- The long member of a drone's landing leg, between the folding joint and the skid.
- Datum: its lower end, on the floor of the skid's clamp. The clamp is bored 18.1 mm and 47 mm deep.
- The upper socket, also 18.1 mm, is 28 mm deep with its floor at 396 mm. A 3 mm bolt crosses it at 381 mm, parallel to the skid.
- The leg leans outward 19°, square to the skid.
- Hard landing on a slippery floor: 990 N straight up, acting 13 mm below the datum.
- The motor lifts this leg in flight, so weight counts.
- 80 a year.

Bending at the mouth of the upper socket decides this piece. It lies 381 mm up the leg from the floor load, so the moment is 990 N × 0.381 m × sin 19° = 123 N m.

An 18 mm tube with a 1.5 mm wall has a section modulus of 296 mm³ and sees 414 MPa, plus 12 of compression. 7075-T6 yields at about 503. A 1 mm wall would see 570 and bend for good, while anything thicker only adds weight for the motor to lift.

It is sawn from drawn round tube to 396 mm and drilled once, 3.4 mm, 15 mm from the top. The hole runs parallel to the skid, so it lies on the neutral axis of the bending and inside the socket, where it costs almost no strength.

The part in CadQuery (millimetres):

```python
"""Leg tube."""

import cadquery as cq

CLEAR = {2.5: 2.9, 3: 3.4, 4: 4.5}
LEG_L = 522
LEG_D = 18
LEG_WALL = 1.5
CASE_L = 113
SOCKET_BOLT = 15
TEE_FLOOR = 13
LEG_TUBE_L = LEG_L - CASE_L - TEE_FLOOR


def make_round_tube(d, length, wall):
    return cq.Workplane("XY").circle(d / 2).circle(d / 2 - wall).extrude(length)


stock = make_round_tube(LEG_D, LEG_TUBE_L, LEG_WALL)
bolt_hole = (
    cq.Workplane("XZ")
    .center(0, LEG_TUBE_L - SOCKET_BOLT)
    .circle(CLEAR[3] / 2)
    .extrude(LEG_D, both=True)
)
tube = stock.cut(bolt_hole)

result = tube
```
